Red light from LEDs on a small board has to show at the front of a fuse disconnector through this part. It sits in a round-ended slot, 13.5 x 5.7 mm, in a plastic face 2.4 mm thick that leans 9 degrees from upright. The board stands upright, its front 8 mm behind the inside of that face at the slot's centre. The part goes in from behind before face and board are brought together, and nothing else holds it afterwards. The board works at mains voltage, so the part must close the slot, must not feed a flame and must not rattle; 100,000 are needed a year.

Light has to pass and the part has to stay put without a fastener. It is moulded in red flame-retardant polycarbonate, which is clear enough and tough.

The visible end is 13.25 x 5.5 mm and stands about 0.3 mm proud of the face, with edges rounded 0.4 mm. Behind the slot a flange of 15.8 x 8 mm and 1.1 mm thick stops it from being pulled or pushed through to the front. The flange lies at the same 9 degree slant as the face.

Two legs, 1.3 x 3 mm, run back from the flange and end 0.05 mm short of the board, so snapping on the handle, which the face belongs to, traps the lens between face and board. They stand 11.8 mm apart and leave the middle free for the light. The back is hollowed, which leaves a front wall of about 1.3 mm, close to the flange's thickness, so the part cools evenly.

Legs and flange alone would let the lens rattle: besides the 0.05 mm at the legs it has about 0.13 mm of room all round in the slot. So each round end of the part in the slot has a crush rib 0.2 mm high and 0.5 mm wide, running front to back behind the rounded edge, which leaves about 0.075 mm to crush on each side and wedges the lens in the face. The front 0.6 mm of each rib slopes up from a height of 0.1 mm, less than the room there, so the lens enters the slot freely and the rib is squeezed, not shaved off.

The part in FreeCAD (millimetres):

```python
"""Lens, placed as in the disconnector: Z is up and the front is toward -Y.

The slot's centre on the inside of the face lies at x = 0, y = -67.8, z = 72.7.
"""

import math

import FreeCAD as App
import Part
from FreeCAD import Vector

DRAFT = 0.55
NOSE_H = 45
RAIL_Z = 75
NOSE_TOP = RAIL_Z + NOSE_H / 2
LINING = [(-75.1, NOSE_TOP), (-68.6, 77.6), (-66.4, 64.3)]  # inside of the handle's face
LENS_Z, LENS_W, LENS_H, LENS_FLANGE, LENS_RIM = 72.7, 13.4, 5.6, 1.1, 1.2
BOARD_T = 1.2
BOARD_Y = -58.6


def extrude_drafted(x, z, width, height, y0, y1, angle=DRAFT):
    """Extrudes a rectangle centred on x, z from y0 to y1, narrowing as it goes."""
    inset = (y1 - y0) * math.tan(math.radians(angle))
    w, h = width / 2, height / 2
    return Part.makeWedge(
        x - w, y0, z - h, z - h + inset, x - w + inset,
        x + w, y1, z + h, z + h - inset, x + w - inset,
    )


def lining_y(z):
    """Inside of the handle's face at a height."""
    (y0, z0), (y1, z1) = LINING[:2] if z > LINING[1][1] else LINING[1:]
    return y0 + (y1 - y0) * (z - z0) / (z1 - z0)


def outline(arcs):
    """Face in XY bounded by arcs, counterclockwise, and the lines that join them."""
    edges = []
    for arc, following in zip(arcs, arcs[1:] + arcs[:1]):
        edges.append(arc)
        edges.append(Part.makeLine(arc.Vertexes[-1].Point, following.Vertexes[0].Point))
    return Part.Face(Part.Wire(edges))


def slot(width, height):
    """Slot centred on the origin, by its overall size."""
    r = height / 2
    x = width / 2 - r
    up = Vector(0, 0, 1)
    return outline([
        Part.makeCircle(r, Vector(x, 0, 0), up, -90, 90),
        Part.makeCircle(r, Vector(-x, 0, 0), up, 90, 270),
    ])


def rounded_rectangle(width, height, r):
    """Rectangle with rounded corners, centred on the origin."""
    x, y = width / 2 - r, height / 2 - r
    corners = [(x, y, 0), (-x, y, 90), (-x, -y, 180), (x, -y, 270)]
    return outline([
        Part.makeCircle(r, Vector(cx, cy, 0), Vector(0, 0, 1), a, a + 90)
        for cx, cy, a in corners
    ])


# The seat lies on the lining, its normal pointing out of the handle
LENS_SEAT = App.Placement(
    Vector(0, lining_y(LENS_Z), LENS_Z),
    App.Rotation(
        Vector(1, 0, 0),
        math.degrees(math.atan2(LINING[1][1] - LINING[2][1], LINING[1][0] - LINING[2][0])),
    ),
)

profile = slot(LENS_W - 0.15, LENS_H - 0.1)
profile.Placement = LENS_SEAT
lens = profile.extrude(Vector(0, -2.7, 0))
front = min(lens.Faces, key=lambda f: f.CenterOfMass.y)
lens = lens.makeFillet(0.4, front.Edges)

# crush ribs that wedge the lens in the slot: the ends of a bar through it, sloped at the front
tip = (LENS_W - 0.15) / 2 + 0.2
start, back = lining_y(LENS_Z) - 2.1, lining_y(LENS_Z) + LENS_FLANGE / 2
points = [
    Vector(x, y, LENS_Z - 0.25)
    for x, y in [
        (0.1 - tip, start), (tip - 0.1, start), (tip, start + 0.6),
        (tip, back), (-tip, back), (-tip, start + 0.6),
    ]
]
bar = Part.Face(Part.makePolygon(points + points[:1]))
lens = lens.fuse(bar.extrude(Vector(0, 0, 0.5)))

# flange
profile = rounded_rectangle(LENS_W + 2 * LENS_RIM, LENS_H + 2 * LENS_RIM, 1)
profile.Placement = LENS_SEAT
lens = lens.fuse(profile.extrude(Vector(0, LENS_FLANGE, 0)))

profile = slot(LENS_W - 3.2, LENS_H - 2.6)
profile.Placement = LENS_SEAT * App.Placement(Vector(0, 0, 1.4), App.Rotation())
lens = lens.cut(profile.extrude(Vector(0, 3, 0)))

# legs, which end 0.05 short of the board's front
legs = [
    extrude_drafted(x, LENS_Z, 1.3, 3, lining_y(LENS_Z) + LENS_FLANGE / 2, BOARD_Y - BOARD_T - 0.05)
    for x in (-(LENS_W - 1.6) / 2, (LENS_W - 1.6) / 2)
]
lens = lens.multiFuse(legs).removeSplitter()

result = lens
Part.show(result)
```
